- Upper link of a pedalling leg on a robotic unicycle: it swings on a fixed hip pin and carries the knee pin of the shank. Pins parallel, 285 mm apart.
- Each eye turns on two flanged ball bearings, 12 × 24 × 6 mm, flange 26.5 × 1.5, one pressed in from each end. A spacer between their inner rings keeps the second bearing's flange 0.4 mm off the eye.
- Measured out from the wheel's mid-plane: the hip pin's collar ends at 69.5 mm, the knee pin's at 88.5, where the shank begins just outside. Each collar meets a bearing's flanged face. The pins are cut to suit the eyes; the hip eye may reach out to 100 mm.
- A bundle of motor leads is tied along the outer face.
- Worst load: 150 N sideways on the knee, with no help from the shank.
- It swings once per wheel turn, indoors.
- Four a year.

The sideways knock decides the shape. At the hip it is 150 × 285 = 43 N·m, which the two bearings take as a pair of forces. A 26 mm eye puts them 23.4 mm apart, for 1.8 kN each; a 16 mm eye would put them 13.4 mm apart, for 3.2 kN. Even 1.8 kN is above the usual static rating of about 1.5 kN, so it is to be tested. The knee has no such lever, and 16 mm fits inside the shank.

Between the eyes a 20 × 10 mm bar is enough: 150 × 258 / 333 = 116 MPa where the hip blend ends, against 240 for 6061-T6. Its flat outer face takes the leads.

Both bosses, 44 and 34 mm across, start flush with the inner face, 71 mm from the mid-plane, and rise outward. The link therefore lies flat while it is milled from plate, and both bores are reamed in one set-up, which keeps the pins parallel. The bores are 23.99 mm for the press fit, with a lead-in at each mouth. Blends of 15 mm radius join bar and eyes.

CAD program (FreeCAD, mm):

```python
"""Thigh. z = 0 is its inner face, 71 mm from the wheel's mid-plane, and +z points outward; the hip eye is at the origin."""

import math

import FreeCAD as App
import Part
from FreeCAD import Vector

THIGH_L = 285
GRIP = {"M7": 0.01, "N7": 0.02}  # comes off a seat in which a bearing is pressed
LEAD_IN = 0.4
LINK_W, LINK_T, BLEND_R = 20, 10, 15
HIP_BOSS_D = 44
KNEE_BOSS_D = 34
BOSS_T = {"hip": 26, "knee": 16}
LINK_BEARING = (12, 24, 6)


def seat_through(shape, d, x, z0, z1):
    """A fitted bore with a lead-in at each mouth."""
    r, h = d / 2, 2 * LEAD_IN
    shape = shape.cut(Part.makeCylinder(r, z1 - z0, Vector(x, 0, z0)))
    shape = shape.cut(Part.makeCone(r - LEAD_IN, r + LEAD_IN, h, Vector(x, 0, z1 - h)))
    return shape.cut(Part.makeCone(r + LEAD_IN, r - LEAD_IN, h, Vector(x, 0, z0)))


def blend(x, r, width, way, side):
    """Start, middle and end of the arc from a boss to the link's straight edge."""
    y = width / 2 + BLEND_R
    centre = Vector(x + way * math.sqrt((r + BLEND_R) ** 2 - y ** 2), side * y, 0)
    to_boss = (Vector(x, 0, 0) - centre).normalize()
    to_edge = Vector(0, -side, 0)
    to_middle = (to_boss + to_edge).normalize()
    return [centre + u * BLEND_R for u in (to_boss, to_middle, to_edge)]


def link_outline(length, d0, d1, width):
    r0, r1 = d0 / 2, d1 / 2
    hip_low = blend(0, r0, width, 1, -1)
    hip_high = blend(0, r0, width, 1, 1)
    knee_low = blend(length, r1, width, -1, -1)
    knee_high = blend(length, r1, width, -1, 1)
    curves = [
        Part.Arc(hip_high[0], Vector(-r0, 0, 0), hip_low[0]),
        Part.Arc(*hip_low),
        Part.LineSegment(hip_low[2], knee_low[2]),
        Part.Arc(*reversed(knee_low)),
        Part.Arc(knee_low[0], Vector(length + r1, 0, 0), knee_high[0]),
        Part.Arc(*knee_high),
        Part.LineSegment(knee_high[2], hip_high[2]),
        Part.Arc(*reversed(hip_high)),
    ]
    return Part.Face(Part.Wire([c.toShape() for c in curves]))


THIGH_SEAT = LINK_BEARING[1] - GRIP["M7"]
THIGH_BOSSES = [(0, HIP_BOSS_D, BOSS_T["hip"]), (THIGH_L, KNEE_BOSS_D, BOSS_T["knee"])]


def thigh_outline():
    return link_outline(THIGH_L, HIP_BOSS_D, KNEE_BOSS_D, LINK_W)


thigh = thigh_outline().extrude(Vector(0, 0, LINK_T))
for x, d, t in THIGH_BOSSES:
    thigh = thigh.fuse(Part.makeCylinder(d / 2, t - LINK_T, Vector(x, 0, LINK_T)))
    thigh = seat_through(thigh, THIGH_SEAT, x, 0, t)

result = thigh
Part.show(result)
```
